Inside a rodless cylinder of 25 mm bore, two pistons push this piece, which carries their 245 N out through a slit 4 mm wide to a table outside. Measured from the bore axis, the tube's outer face is at 18 mm. The pistons have 6 mm stems, 9 mm long, on the axis, and their shoulders stand 92 mm apart. The table has a pocket 94 mm long and 22.3 mm wide, with its floor at 31 mm; it is held by four M3 screws at 8 mm pitch, which enter from one side at 24.5 mm. A seal belt, 8 mm wide and 3.2 mm thick, fills the slit and must pass through the piece, bending at no less than 20 mm radius. A steel strip on the tube's face must pass over it at 40 mm or more. It slides in dry air; 300 a year.

The push has to leave the tube while belt and strip stay whole, so the piece gets a body inside, a thin neck and a head outside. I mill it from 6061 from both sides and hard-anodise it, because it slides close to the tube.

The body is 18 × 16 mm; its diagonal of 24.1 mm clears the bore. The neck is 3.2 mm thick and leaves 0.4 mm on each side in the slit. The belt's channel dips 10 mm toward the axis, with 20 mm bends. It is open on one side, so that a cutter can reach it, and a 3.5 mm web on the other side joins neck and body.

The head rises to 29 mm with a 40 mm crown for the strip, below the pocket's floor. It is 22 mm wide, which gives the four M3 threads 6.5 mm of depth. Each stem sits in a reamed hole and is held by a 2.5 mm cross pin.

The part in build123d (millimetres):

```python
"""Yoke."""

from collections import namedtuple
from functools import cache
from build123d import *

UP = (0, 0, 1)
DOWN = (0, 0, -1)
BOTH = (-1, 1)
CENTRE = [(0, 0)]
PIPE = 9.728  # G1/8, ISO 228
PITCH = {2: 0.4, 2.5: 0.45, 3: 0.5, 4: 0.7, 5: 0.8, 6: 1, 8: 1.25, 10: 1.5, PIPE: 0.907}
CLEAR = {2.5: 2.9, 3: 3.4, 4: 4.5, 5: 5.5, 6: 6.6, 8: 9}
LEAD_IN = 0.4
REAM_STOCK = 0.2
DRILL_POINT = 0.18  # length of a 140 degree point, in diameters
Bore = namedtuple("Bore", "kind d depth way spots through pitch", defaults=(False, 0))


def tapped(d, depth, way, spots, through=False, pitch=None):
    return Bore("tap", d, depth, way, spots, through, pitch or PITCH[d])


def reamed(d, depth, way, spots, through=False):
    return Bore("ream", d, depth, way, spots, through)


def tight(d):
    """The reamed hole that a pin of this size is pressed into."""
    return d - (0.03 if d > 3 else 0.02)


def on_x(x, places):
    return [(x, y, z) for y, z in places]


def on_z(z, places):
    return [(x, y, z) for x, y in places]


def pair(u, v):
    return [(-u, v), (u, v)]


def oblong(u0, u1, v0, v1, r=0):
    return [(u0, v0, r), (u1, v0, r), (u1, v1, r), (u0, v1, r)]


def mirrored_u(half):
    return half + [(-u, *rest) for u, *rest in reversed(half)]


def pilot(bore):
    """Diameter and depth of the drilled hole under a thread or a reamed hole."""
    if bore.kind == "tap":
        return round(bore.d - bore.pitch + 0.01, 1), bore.depth + 3 * bore.pitch
    return bore.d - REAM_STOCK, bore.depth + 1


TUBE_FRONT = -18
BELT_CROWN = -15
STRIP_T = 0.15
Detour = namedtuple("Detour", "offset flat foot bend")
BELT_DIP, STRIP_LIFT = Detour(10, 10, 43, 20), Detour(-11.6, 13, 45, 40)  # both travel with the yoke; the strip bends to 360 MPa
YOKE_END, YOKE_Y, YOKE_Z, YOKE_HEAD_Z, NECK_Z, NECK_END, BELT_FLOOR, CHANNEL_H = 46, 9, 8, 11, 1.6, 34, -4.5, 6.2
RIDE = TUBE_FRONT - 0.5  # underside of the yoke's head and of the table
YOKE_SCREWS = [(x, -24.5) for x in range(-12, 13, 8)]
STEM_D, STEM_LENGTH, STEM_PIN_D = 6, 9, 2.5  # the pistons' stems, pinned in the yoke
STEM_PINS = reamed(tight(STEM_PIN_D), 2 * YOKE_Z, DOWN, on_z(YOKE_Z, pair(YOKE_END - STEM_LENGTH / 2, 0)), True)
YOKE_HOLES = [tapped(3, 6.5, DOWN, on_z(YOKE_HEAD_Z, YOKE_SCREWS)), STEM_PINS,
              *[reamed(STEM_D, STEM_LENGTH + 1, (-s, 0, 0), on_x(s * YOKE_END, CENTRE)) for s in BOTH]]


def outline(points, plane=Plane.XY):
    """A closed outline on the plane; a third number rounds its corner."""
    with BuildSketch(plane) as sketch:
        turning = sum(a[0] * b[1] - b[0] * a[1] for a, b in zip(points, [*points[1:], points[0]]))
        Polygon(*[p[:2] for p in (points if turning > 0 else points[::-1])], align=None)
        for u, v, radius in (p for p in points if len(p) > 2 and p[2]):
            fillet(sketch.vertices().sort_by_distance((u, v, 0))[0], radius)
    return sketch.sketch


def half_section(profile):
    return outline([(0, profile[0][1]), *[(d / 2, z) for d, z in profile if d], (0, profile[-1][1])], Plane.XZ)


@cache
def hole_shape(kind, d, depth, through, pitch):
    """What a hole takes away, from its mouth at the origin along +z."""
    profile = [(d, 0), (d, depth)]
    if kind in ("ream", "bore"):
        profile = [(d + 2 * LEAD_IN, 0), (d, LEAD_IN), (d, depth)]
    if kind == "lead":
        profile = [(d + 2 * depth, 0), (d - 2 * depth, 2 * depth)]
    if kind == "sink":
        profile = [(2.24 * d, 0), (CLEAR[d], (2.24 * d - CLEAR[d]) / 2), (CLEAR[d], depth)]  # ISO 10642
    if not through and kind in ("tap", "ream"):
        core, deep = pilot(Bore(kind, d, depth, UP, [], through, pitch))
        profile += [(core, depth), (core, deep)]
    if not through and kind in ("tap", "ream", "drill"):
        profile.append((0, profile[-1][1] + DRILL_POINT * profile[-1][0]))
    with BuildPart() as shape:
        revolve(half_section(profile), Axis.Z)
    return shape.part


def drill(holes):
    """Cuts the listed holes in the piece that is being built."""
    for bore in holes:
        shape = hole_shape(bore.kind, bore.d, bore.depth, bore.through, bore.pitch)
        with Locations(*[Plane(spot, z_dir=bore.way).location for spot in bore.spots]):
            add(shape, mode=Mode.SUBTRACT)


def detour_y(detour, x):
    """How far a band stands off its seat at x from the yoke's middle, on its ramp."""
    return detour.offset * (detour.foot - x) / (detour.foot - detour.flat)


crest, roof = TUBE_FRONT + STRIP_T + 0.4, BELT_CROWN - 0.6
with BuildPart() as yoke:
    Box(2 * YOKE_END, 2 * YOKE_Y, 2 * YOKE_Z)
    extrude(outline(oblong(-NECK_END, NECK_END, RIDE, -YOKE_Y)), NECK_Z, both=True)
    head = mirrored_u([(NECK_END, RIDE), (NECK_END, crest + detour_y(STRIP_LIFT, NECK_END)), (STRIP_LIFT.flat, crest + STRIP_LIFT.offset, STRIP_LIFT.bend)])
    extrude(outline(head), YOKE_HEAD_Z, both=True)
    channel = mirrored_u([(BELT_DIP.flat, roof + BELT_DIP.offset, BELT_DIP.bend), (BELT_DIP.foot, roof),
                          (BELT_DIP.foot, roof + CHANNEL_H), (BELT_DIP.flat, roof + CHANNEL_H + BELT_DIP.offset, BELT_DIP.bend)])
    extrude(outline(channel, Plane.XY.offset(BELT_FLOOR)), YOKE_Z - BELT_FLOOR, mode=Mode.SUBTRACT)
    drill(YOKE_HOLES)

result = yoke.part
```
